A humanoid's upper body turns on one drive at the waist. This plate is the floor of the torso and holds that drive. Datum: the drive's output face, z up, front at −y.

- The pelvis turns below z = 0; keep 1 mm clear.
- The drive stands above, its front at z = 9. It is 96 mm across, with six M4 threads on an 88 mm circle, the first 30° from the front, and a 4 mm pin at (0, −44). An 80 mm bearing ring stands out 2 mm, and only its outer part may be touched; its inner part turns and is 64.5 mm across, and the output flange on that is 63 mm.
- Front and rear torso plates bear at y = ±52, with 4.5 mm holes at x ±11 and ±33 and 4 mm pin holes at x ±22, all at z = 5.
- Side webs bear at x = ±52, with 4.5 mm holes at y ±26, z = 5.
- Loads: 190 N·m of twist, about 130 N·m of tilt.
- Yearly need: 50.

Between the turning pelvis and the drive there is room for exactly 8 mm of plate. Everything else has to fit into that thickness, including threads in all four edges.

The plate is 104 mm square. A seat 2 mm deep takes the bearing ring, and a 67 mm opening leaves a lip that presses on its outer part alone. The M4 heads are sunk from below, so they stay clear of the pelvis.

The edge holes are 4 mm in 8 mm of metal, with 2 mm left above and below. Front and rear dowel holes point straight at the drive's screws at x ±22, so they are only 7.5 mm deep and end 2.6 mm short of the counterbores. The deeper threads pass beside them.

I mill it from 7075-T6 plate on both sides and drill the edges in a jig. The corners have a radius of 14 mm.

The part in FreeCAD (millimetres):

```python
"""Waist plate."""

import math
import FreeCAD as App
import Part
from FreeCAD import Vector

CLEARANCE = {2: 2.4, 2.5: 2.9, 3: 3.4, 4: 4.5, 5: 5.5, 6: 6.6, 8: 9}
COUNTERBORE = {2.5: 5, 3: 6, 4: 7.5, 5: 9, 6: 10.5}
TAPPED = {3: 7, 4: 10.5, 5: 13, 6: 14}  # depth of blind threads
SINK = 0.2  # of a head under the face
LEAD_IN = 0.5
PRESS = 0.02
GAP = 1  # between two links
DOWEL = {3: 10, 4: 12, 5: 12}  # lengths; half is pressed into one piece, and the other slips over it
DOWEL_ROOM = 1.5  # under a pin in a blind hole

# Medium module
BEARING = (50, 80, 13)  # crossed rollers: bore, outside, width
PROUD = 2  # the bearing stands out of the housing and centres the link that carries the module
PLATE = 8  # thickness of that link
MOUNT = (4, 88)  # screw and dowel, bolt circle
THROAT = (BEARING[0] + BEARING[1]) / 2 + 2  # what bears on the outer ring
FACE = PLATE + GAP  # of the output

TORSO_HALF = 52
WAIST_SCREWS = (-33, -11, 11, 33)
WAIST_DOWELS = (-22, 22)
WEB_FOOT_SCREWS = (-26, 26)
WAIST_MIDDLE = GAP + PLATE / 2
UP = Vector(0, 0, 1)


def polar(r, angle):
    return r * math.cos(math.radians(angle)), r * math.sin(math.radians(angle))


def circle_of(d, count=6, start=0):
    return [polar(d / 2, start + k * 360 / count) for k in range(count)]


def holes(points, way, d, depth):
    """Cylinders that start at points and run into the material along way."""
    return [Part.makeCylinder(d / 2, depth, p, way) for p in points]


def screw_holes(points, way, screw, depth):
    return holes(points, way, CLEARANCE[screw], depth) + holes(points, way, COUNTERBORE[screw], screw + SINK)


def seat(z, d, depth):
    """A bore with its lead-in."""
    corners = [(0, 0), (d / 2 + LEAD_IN, 0), (d / 2, -LEAD_IN), (d / 2, -depth), (0, -depth), (0, 0)]
    profile = Part.Face(Part.makePolygon([Vector(r, 0, z + h) for r, h in corners]))
    return profile.revolve(Vector(0, 0, 0), UP, 360)


def dowel_holes(points, way, d):
    """Blind and tight."""
    return holes(points, way, d - PRESS, DOWEL[d] / 2 + DOWEL_ROOM)


def carry_module():
    """In the link that carries a module. A foil picked at assembly makes it press the bearing's outer ring by 0.05; the foil is left out."""
    screw, circle = MOUNT
    tools = [seat(FACE, BEARING[1], PROUD)]
    tools += holes([Vector(0, 0, GAP)], UP, THROAT, PLATE)
    tools += screw_holes([Vector(x, y, GAP) for x, y in circle_of(circle)], UP, screw, PLATE)
    tools += holes([Vector(0, -circle / 2, GAP)], UP, screw + PRESS, PLATE)
    return tools


def edge_holes(screws, dowels, z):
    """In the front (-1) and rear (1) edges."""
    tools = []
    for side in (1, -1):
        way = Vector(0, -side, 0)
        tools += holes([Vector(x, side * TORSO_HALF, z) for x in screws], way, 4, TAPPED[4])
        tools += dowel_holes([Vector(x, side * TORSO_HALF, z) for x in dowels], way, 4)
    return tools


plate = Part.makeBox(2 * TORSO_HALF, 2 * TORSO_HALF, PLATE, Vector(-TORSO_HALF, -TORSO_HALF, GAP))
plate = plate.makeFillet(14, [e for e in plate.Edges if e.BoundBox.ZLength > PLATE / 2])

tools = carry_module() + edge_holes(WAIST_SCREWS, WAIST_DOWELS, WAIST_MIDDLE)
for side in (1, -1):
    tools += holes([Vector(side * TORSO_HALF, y, WAIST_MIDDLE) for y in WEB_FOOT_SCREWS], Vector(-side, 0, 0), 4, TAPPED[4])
for tool in tools:
    plate = plate.cut(tool)

result = plate.removeSplitter()
Part.show(result)
```
